An oven's roof is a loose 1 mm sheet that comes off for service. Small brackets under it let it be screwed to the cabinet's walls from the side, so that its top stays plain.

- The roof lies on the walls' upper edges.
- Each wall has a 5 mm hole, 44 mm below the roof's underside; the bracket lies against the wall's far side there.
- The screw is driven through the wall, with no access behind it.
- Insulation begins 40 mm from the wall.
- The roof has no earth wire: these joints must earth it.
- Load: the roof weighs 9 kg. With the cabinet tipped over, seven brackets share 90 N, 13 N each.
- Air at 5 to 60 °C.
- Seven per oven, 1,050 a year.

With 13 N to hold, a simple angle of 1.5 mm DC01 will do. It is 30 mm wide. A foot of 25 mm is welded to the roof's underside and leaves 15 mm to the insulation. The leg hangs down along the wall, 54 mm long, so 10 mm of sheet remain below the screw's centre.

Nobody can hold a nut behind the leg, so the hole is a 3.3 mm pilot in which a 4.2 mm sheet screw cuts its own thread. The hole is masked when the roof is powder coated. The screw then bites bare steel, and the wall is left bare under its head, which makes the earth connection.

The blank is laser cut and folded once. Even 1,050 a year do not call for a stamping tool, since the part has one bend and one hole and is cut from the same sheet as larger cabinet parts.

CAD program (build123d, mm):

```python
"""Roof cleat. The origin is the middle of the screw hole, on the face that lies against the wall; y points up to the roof, z into the wall."""

from build123d import *

UP = Vector(0, 0, 1)
DOWN = -UP
T = 1.5  # sheets that carry
COVER_T = 1
PILOT = 3.3
HEIGHT = 1200
Z0 = 100  # height of the casters
Z1 = Z0 + HEIGHT
WALL_Z = (Z0 + T, Z1 - COVER_T)
CLEAT_W, CLEAT_FOOT, CLEAT_END, CLEAT_Z = 30, 25, 10, 1255  # the roof is screwed by cleats on its underside


def at(point, z=UP, x=None):
    """A place, by its origin and the ways of its z and x."""
    return Plane(point, x_dir=x, z_dir=z).location


def rods(d, starts, way, length, mode=Mode.ADD):
    with Locations(*[at(p, way) for p in starts]):
        Cylinder(d / 2, length, align=(Align.CENTER, Align.CENTER, Align.MIN), mode=mode)


def holes(d, starts, way, depth):
    rods(d, starts, way, depth, Mode.SUBTRACT)


def outline(points):
    """A face from (x, y) or (x, y, corner radius) points."""
    with BuildSketch() as shape:
        Polygon(*[p[:2] for p in points], align=None)
        for x, y, radius in [p for p in points if len(p) == 3]:
            fillet(shape.vertices().sort_by_distance((x, y, 0))[0], radius)
    return shape.sketch


def prism(plane, face, span, mode=Mode.ADD):
    """Extrudes a face drawn in a main plane between two values of the third coordinate, or by a width about zero."""
    start, end = span if isinstance(span, tuple) else (-span / 2, span / 2)
    way = Vector(*map(abs, plane.z_dir))
    extrude(Pos(way * start) * (plane * face), end - start, dir=way, mode=mode)


def folded(points, t, radius=None):
    """The section of a folded sheet that lies to the left of the points; the inner radius is t unless given."""
    radius, path = radius or t, [Vector(p) for p in points]
    lefts = [(b - a).normalized().rotate(Axis.Z, 90) for a, b in zip(path, path[1:])]
    near, far = [], []
    for p, m, n in zip(path, lefts[:1] + lefts, lefts + lefts[-1:]):
        q, turn = p + (m + n) * (t / (1 + m.dot(n))), m.cross(n).Z
        bend = abs(turn) > 1e-6
        near.append((p.X, p.Y, radius + t * (turn > 0)) if bend else (p.X, p.Y))
        far.append((q.X, q.Y, radius + t * (turn < 0)) if bend else (q.X, q.Y))
    return outline(near + far[::-1])


top = WALL_Z[1] - CLEAT_Z
with BuildPart() as cleat:
    prism(Plane.YZ, folded([(top, -CLEAT_FOOT), (top, 0), (-CLEAT_END, 0)], T), CLEAT_W)
    holes(PILOT, [(0, 0)], DOWN, T)

result = cleat.part
```
